Each disc of a window cleaning robot has a greased gear train in an open case. Design the lid. Origin on the output axis; z from the glass.

- Case top: level at z 39. Its room has radius 21.3 round the output axis and 16.5 round the idler pin at (19.05, 17.7), plus a worm trough at x 37.3.
- Screw pilots for 2.2 mm screws: (-19.3, 16.2), (-15.5, -19.9), (46.4, 22).
- Output bearing, 11 x 5 mm, from z 33.7: 63 N sideways, 30 N upward; must not be clamped.
- Idler pin, 5 mm, ends at z 40.5: 90 N sideways. The worm wheel's hub ends at z 37.5.
- Worm bearing: top at z 39, y 29.5 to 33.5; lifts with 8 N.
- Motor screw's head: x 37.3, up to z 44.5, y 2.5 to 4.6. The case's wall behind it, y 0 to 2.5 and x 32.4 to 42.2, rises past the case top to z 45.6.
- Close the trough's open end, 8 mm wide with a 5.6 mm screwdriver's slot under it, down to z 23. The case has a rebate for this at y 35.7 to 37.2, 9.8 mm wide, its round foot at z 22.1.
- Ceiling: z 43.2, or 48.4 where x > 22 and y < 14. Over the upper disc's drive, two 4.8 mm bosses hang from it to z 41.9 at (-15, 8) and (15, 8).
- Damp air; 100,000 a year.

The lid is also a bearing carrier, so its seats must stay true in damp air. Glass-filled PBT hardly swells and is used as moulded.

- A 1.8 mm plate follows the case's rim. A 1.5 mm deep spigot, 260° round, centres it in the drum.
- The output bearing slides in an 11.05 mm seat under a shoulder at z 39. That leaves 0.3 mm of end play, so closing the lid can't load the bearings against each other.
- The idler pin is gripped in a 4.95 mm hole. Bosses below and above the plate lengthen the hole to 2.9 mm, and the lower one stops 0.4 mm short of the worm wheel's hub.
- The plate itself lies on the worm's bearing and holds it down.
- A small dormer clears the motor screw's head.
- A 1.4 mm thick shutter hangs down to z 22.3 and closes the trough's end round the grease.

The part in build123d (millimetres):

```python
"""Gear lid. It grips the pin, lets the top bearing float, holds the end bearing down, and closes the case round its grease."""

from math import radians, sqrt, tan
from build123d import *

RIB_R = 0.5
SHUT_OFF = 3
SMALL_BOSS_D = 4.8
SMALL_CLEAR_D = 2.5
WORM_M = 1
WORM_D = 6.5
WORM_TEETH = 30
WORM_FACE = 6
SPUR_M = 1
PINION_TEETH = 12
GEAR_TEETH = 40
WORM_WHEEL_R = WORM_M * WORM_TEETH / 2
SPUR_CENTRES = SPUR_M * (PINION_TEETH + GEAR_TEETH) / 2
MOTOR_X = 37.3
MOTOR_Y = 0
MOTOR_WALL = 2.5
IDLER_X = MOTOR_X - WORM_D / 2 - WORM_WHEEL_R
IDLER_Y = sqrt(SPUR_CENTRES**2 - IDLER_X**2)
WORM_WHEEL_Z = 31
PIN_D = 5
PIN_L = 22
PIN_Z = 18.5
PIN_PRESS = 0.05
SLIP = 0.05
END_PLAY = 0.3
LEAD_IN = 0.4
THRUST_Z, PIN_END = WORM_WHEEL_Z + WORM_FACE + 0.9, PIN_Z + PIN_L + END_PLAY
CASE_R = 21.4
CASE_WALL = 1.6
CASE_Z = 19.5
CASE_TOP = 39
CASE_END = 37.2
LID_T = 1.8
WORM_ROOM, CHAIR_Y, SHUTTER_Y, SHUTTER_R, SHUTTER_Z, DORMER = 5.5, 28.2, 35.6, 4.9, 27, (3, 5.3, 44.9)
LID_EDGE = MOTOR_Y + MOTOR_WALL + 0.1
LID_SCREWS = [(-19.3, 16.2), (-15.5, -19.9), (46.4, 22)]
TOP_BEARING, TOP_BEARING_Z = (5, 11, 5), CASE_TOP - 5 - END_PLAY  # 685


def slope(angle):
    return tan(radians(angle))


def drafted(sketch, z0, z1, draft=1.0):
    """The sketch carried from z0 up or down to z1, narrowing by the draft."""
    solid = Solid.extrude((Pos(0, 0, z0) * sketch).face(), (0, 0, z1 - z0))
    sides = [f for f in solid.faces() if f.bounding_box().size.Z > 1e-3]
    return solid.draft(sides, Plane.XY.offset(z0), draft if z1 > z0 else -draft) if draft else solid


def peg(at, d, z0, z1, draft=0.5):
    """A round boss or core pin, d across at z0, narrowing toward z1."""
    axis, length = Plane((*at, z0), x_dir=(1, 0, 0), z_dir=(0, 0, z1 - z0)), abs(z1 - z0)
    return Solid.make_cone(d / 2, d / 2 - length * slope(draft), length, axis) if draft else Solid.make_cylinder(d / 2, length, axis)


def patch(x0, x1, y0, y1, r=0.0):
    with BuildSketch() as plan:
        with Locations(((x0 + x1) / 2, (y0 + y1) / 2)):
            RectangleRounded(x1 - x0, y1 - y0, r) if r else Rectangle(x1 - x0, y1 - y0)
    return plan.sketch


def profile(*points):
    """A section (r, z) to revolve; a third number rounds that corner."""
    with BuildSketch() as section:
        Polygon(*(p[:2] for p in points), align=None)
        for r, z, radius in (p for p in points if len(p) == 3):
            fillet(section.vertices().sort_by_distance((r, z, 0))[0], radius)
    return Plane.XZ * section.sketch


def grown(sketch, amount):
    """An outline of lines and arcs, moved out by the amount."""
    edges = sketch.face().outer_wire().offset_2d(amount).edges()
    return Face(Wire([e if e.geom_type == GeomType.LINE else Edge.make_three_point_arc(e @ 0, e @ 0.5, e @ 1) for e in edges]))


def corners(plan):
    """The vertices at which the outline isn't smooth."""
    ends = [(e @ t, e % t) for e in plan.edges() for t in (0, 1)]
    ways = lambda v: [way for p, way in ends if (p - Vector(v)).length < 1e-4]
    return [v for v in plan.vertices() if abs(ways(v)[0].dot(ways(v)[1])) < 0.999]


def u_shape(r, high, draft=0.6):
    """Round about the origin, and opening toward +y."""
    mouth = r + high * slope(draft)
    with BuildSketch() as plan:
        with BuildLine():
            Polyline((r, 0), (mouth, high), (-mouth, high), (-r, 0))
            ThreePointArc((-r, 0), (0, -r), (r, 0))
        make_face()
    return plan.sketch


def case_plan():
    """The room inside the gear case."""
    with BuildSketch() as plan:
        add(patch(IDLER_X, MOTOR_X + WORM_ROOM, MOTOR_Y + MOTOR_WALL - 0.1, CHAIR_Y))
        fillet(plan.vertices().group_by(Axis.X)[-1], 1.3)
        Circle(CASE_R)
        with Locations((IDLER_X, IDLER_Y)):
            Circle(WORM_WHEEL_R + WORM_M + 0.6)
        fillet(corners(plan), 2.5)
    return plan.sketch


def case_outline():
    """The wall round the room, and the chair of the end bearing."""
    half = WORM_ROOM + CASE_WALL
    with BuildSketch() as plan:
        add(grown(case_plan(), CASE_WALL))
        add(patch(MOTOR_X - half, MOTOR_X + half, IDLER_Y, CASE_END, 2))
        fillet(corners(plan), 1)
    return plan.sketch


def case_rim():
    """The outline with the bosses of the lid's screws blended into it."""
    with BuildSketch() as plan:
        add(case_outline())
        with Locations(*LID_SCREWS):
            Circle(SMALL_BOSS_D / 2 + 0.3)
        fillet(corners(plan), RIB_R)
    return plan.sketch


def cradle(r, z, y0, y1):
    """A trough in line with the worm, round about the height z and open at the case's top."""
    return Pos(MOTOR_X, y1, z) * Rot(90, 0, 0) * drafted(u_shape(r, CASE_TOP - z), 0, y1 - y0, 0)


def shutter_blade(start, thick):
    """The drafted faces of the shutter, or of its rebate."""
    return drafted(patch(MOTOR_X - 8, MOTOR_X + 8, SHUTTER_Y + start, SHUTTER_Y + start + thick), CASE_TOP, CASE_Z, 0.55)


def dormer(wall=0.0):
    """The room over the motor's upper screw, or the lid's wall round it."""
    half, deep, roof = (size + wall for size in DORMER)
    return drafted(patch(MOTOR_X - half, MOTOR_X + half, LID_EDGE if wall else MOTOR_Y, MOTOR_Y + deep), CASE_TOP, roof, 0.6 if wall else SHUT_OFF)


idler, top, seat = (IDLER_X, IDLER_Y), CASE_TOP + LID_T, (TOP_BEARING[1] + SLIP) / 2
with BuildPart() as lid:
    with BuildSketch(Plane.XY.offset(CASE_TOP)):
        add(case_rim())
        add(patch(MOTOR_X - 6.5, MOTOR_X + 10, -5, LID_EDGE), mode=Mode.SUBTRACT)
        with Locations(*LID_SCREWS):
            Circle(SMALL_CLEAR_D / 2, mode=Mode.SUBTRACT)
    extrude(amount=LID_T)
    # spigot that centres the lid in the drum
    add(Solid.revolve(Rot(0, 0, 95) * profile((CASE_R - 1.4, CASE_TOP), (CASE_R - 1.3, CASE_TOP - 1.5),
                                              (CASE_R - 0.4, CASE_TOP - 1.5), (CASE_R - 0.15, CASE_TOP)).face(), 260, Axis.Z))
    add([peg((0, 0), 15, CASE_TOP, TOP_BEARING_Z, 1), peg(idler, 8.2, CASE_TOP, THRUST_Z, 1), peg(idler, 8.2, top, PIN_END + 1.3, 1)])
    revolve(profile((0, TOP_BEARING_Z), (seat + LEAD_IN, TOP_BEARING_Z), (seat, TOP_BEARING_Z + LEAD_IN),
                    (seat, CASE_TOP), (seat - 1, CASE_TOP), (seat - 1, CASE_TOP + 0.5), (0, CASE_TOP + 0.5)), mode=Mode.SUBTRACT)
    add([peg(idler, PIN_D - PIN_PRESS, THRUST_Z, PIN_END, 0), peg(idler, PIN_D + 0.6, THRUST_Z, THRUST_Z + LEAD_IN, 45)], mode=Mode.SUBTRACT)
    add(dormer(1.3))
    add(dormer(), mode=Mode.SUBTRACT)
    # shutter, which laps over the screwdriver's slot
    add(cradle(SHUTTER_R - 0.2, SHUTTER_Z, SHUTTER_Y, CASE_END) & shutter_blade(0.2, CASE_END - SHUTTER_Y - 0.2))

result = lid.part
```
